We need the cover for the right-hand marker light on the nose of a driverless tug, 120 a year. It must glow red to the front and to the side.

Datum: nose tip on the centre line, x to the left, y to the rear, z from the floor, so this side has negative x. The nose's skin is an arc of radius 420, a tangent corner of radius 45, then a flank at x -200. A slot in it opens under a brow at z 228, which drops by 1 degree toward the rear. In the flank the slot runs on as a tapering notch, which ends at about y 163, with its lower edge at z 201. The part closes the upper edge of this slot from about x -90 round to the notch's end, flush with the skin.

A laser scanner looks out below, so keep everything above z 200. Behind the cover goes a self-adhesive red LED strip, 120 long, 8 high and 3 thick. Indoor use, occasional wiping.

The shape has to follow an arc, a tight corner and a flat flank in one piece. At 120 a year I print it in red-tinted clear resin and polish it, rather than make a mould.

The body is 7 mm thick, measured in from the nose's skin. That gives a 7 mm wide top face. The brow's front edge is rounded by 3 mm, so at least 4 mm of that width bonds under it, from the inner end back to y 86. Behind that the top falls away from the brow, and the last 76 mm hang free. A pocket in the back, 3 deep and 9 high, takes the LED strip with 0.5 mm to spare above and below, and leaves 4 mm of resin in front of the light. The strip's own adhesive is on its back, away from the LEDs, and finds nothing to stick to here. So the strip goes in with its LEDs toward the resin, and I bond it by its edges, with neutral-cure clear silicone in the gaps above and below it. The strip tries to spring straight, so tape across its back holds it into the corner until the silicone has cured.

The lower edge falls from z 207 at the front to 202 at the tail, so it stays out of the scanner's view. The tail keeps 1 mm of gap to the notch and ends in a 1.5 mm radius, which is less likely to chip than a point. The top leans with the brow's 1 degree, so the glue line stays even. The inner end is cut on a slant.

The model, in build123d:

```python
"""Right lens."""

import math
from build123d import *

HALF = 200  # half the body's width
TOP = 280  # top of the chassis
COVER_T = 3
DECK = TOP + COVER_T
JOINT_Y = 220  # where the nose meets the chassis
DRAFT_ANGLE = 1  # the slot's sill and brow each lean by this, and close in toward the rear
DRAFT = math.tan(math.radians(DRAFT_ANGLE))
FRONT_R, CORNER_R = 420, 45
SILL, BROW = 170, 228  # the scanner's slot
SLOT_Y = 50
LENS_T = 7
LAMP_T = 3
LENS_TIP_R = 1.5
LAMP_END = ((94, BROW), (111, 207))  # seen from the front: x, z
LAMP_SIDE = ((0, 207), (112, 204), (165, 202), (120, 223), (86, 227))  # seen from the side: y, z
LAMP_STRIP = (104, 220, 211, 219)  # seen square to the corner: from, to, bottom, top


def polar(r, angle):
    return r * math.cos(math.radians(angle)), r * math.sin(math.radians(angle))


def outline(points, radius=0):
    """A closed polygon with rounded corners; a third number is that corner's own radius."""
    with BuildSketch(mode=Mode.PRIVATE) as sketch:
        flat = [p[:2] for p in points]
        turning = sum(a[0] * b[1] - b[0] * a[1] for a, b in zip(flat, flat[1:] + flat[:1]))
        Polygon(*(flat if turning > 0 else flat[::-1]), align=None)
        for p in points:
            if r := p[2] if len(p) > 2 else radius:
                fillet(sketch.vertices().sort_by_distance((*p[:2], 0))[0], r)
    return sketch.sketch


def block(x0, x1, y0, y1, z0, z1):
    return Solid.make_box(abs(x1 - x0), abs(y1 - y0), abs(z1 - z0), Plane((min(x0, x1), min(y0, y1), min(z0, z1))))


def arch_line(tip, radius, corner, rear, inset=0, flare=0):
    """The plan of a round front: a large arc, two corners and the flanks back to rear."""
    cx, big = HALF - corner, radius - inset
    angle = math.degrees(math.asin(cx / (radius - corner)))
    cy = tip + radius - (radius - corner) * math.cos(math.radians(angle))
    x, y = polar(big, angle - 90)
    mx, my = polar(corner - inset, (angle - 90) / 2)
    side, y = HALF - inset, y + tip + radius
    return Wire([Edge.make_line((-side - flare, rear), (-side, cy)), Edge.make_three_point_arc((-side, cy), (-cx - mx, cy + my), (-x, y)),
                 Edge.make_three_point_arc((-x, y), (0, tip + inset), (x, y)),
                 Edge.make_three_point_arc((x, y), (cx + mx, cy + my), (side, cy)), Edge.make_line((side, cy), (side + flare, rear))])


def arch(*sizes):
    line = arch_line(*sizes)
    return Face(Wire([*line.edges(), Edge.make_line(line @ 1, line @ 0)]))


def nose_plan(inset=0, rear=JOINT_Y):
    return arch(0, FRONT_R, CORNER_R, rear, inset)


def prism(face, z0, z1):
    return Solid.extrude(face.moved(Pos(0, 0, z0)), (0, 0, z1 - z0))


def sideways(face, x0, x1):
    """A sketch of (y, z), drawn out along x."""
    return Solid.extrude(Plane.YZ.offset(x0) * face, (x1 - x0, 0, 0))


def nose_layer(outer, inner):
    """What lies between two depths under the nose's upright wall."""
    return prism(nose_plan(outer), SILL, DECK) - prism(nose_plan(inner, JOINT_Y + 1), SILL - 1, DECK + 1)


def slot_wedge(below, above):
    """All that lies between sill and brow, which open toward the front by the draft."""
    ends = [(y, (y - SLOT_Y) * DRAFT) for y in (-20, JOINT_Y - 20)]
    return sideways(outline([(y, SILL - below + rise) for y, rise in ends] + [(y, BROW + above - rise) for y, rise in ends[::-1]]).face(), -2 * HALF, 2 * HALF)


def lamp_side(grow=0):
    front, knee, tip, back, top = LAMP_SIDE
    with BuildSketch(mode=Mode.PRIVATE) as lamp:
        with BuildLine():
            Polyline(top, (top[0], BROW + 4), (front[0], BROW + 4), front, knee, tip)
            ThreePointArc(tip, back, top)
        make_face()
        fillet(lamp.vertices().sort_by(Axis.X)[-1], LENS_TIP_R)
        if grow:
            offset(amount=grow, kind=Kind.INTERSECTION)
    return lamp.sketch.face()


def lamp_strip(grow):
    """The LED strip's place in the back of the left lens, as seen square to the corner."""
    u0, u1, z0, z1 = LAMP_STRIP
    face = outline([(u0 - grow, z0 - grow), (u1 + grow, z0 - grow), (u1 + grow, z1 + grow), (u0 - grow, z1 + grow)]).face()
    return Solid.extrude(Plane((-50, 50, 0), x_dir=(1, 1, 0), z_dir=(1, -1, 0)) * face, (260, -260, 0)) & nose_layer(LENS_T - LAMP_T, LENS_T + grow) & block(0, HALF, 0, JOINT_Y, 0, DECK)


def make_left_lens():
    (x0, z0), (x1, z1) = LAMP_END
    with BuildPart() as lens:
        with BuildSketch(Plane.XZ):  # its slanted inner end
            add(outline([(2 * x0 - x1, 2 * z0 - z1), (2 * x1 - x0, 2 * z1 - z0), (HALF + 1, 2 * z1 - z0), (HALF + 1, 2 * z0 - z1)]))
        extrude(amount=-JOINT_Y)
        for bound in (nose_layer(0, LENS_T), sideways(lamp_side(), 0, HALF + 1), slot_wedge(0, 0)):
            add(bound, mode=Mode.INTERSECT)
        add(lamp_strip(0.5), mode=Mode.SUBTRACT)  # silicone in the gaps above and below holds the strip
    return lens.part


part = make_left_lens()

with BuildPart() as mirrored:
    add(mirror(part, Plane.YZ, mode=Mode.PRIVATE))

result = mirrored.part
```
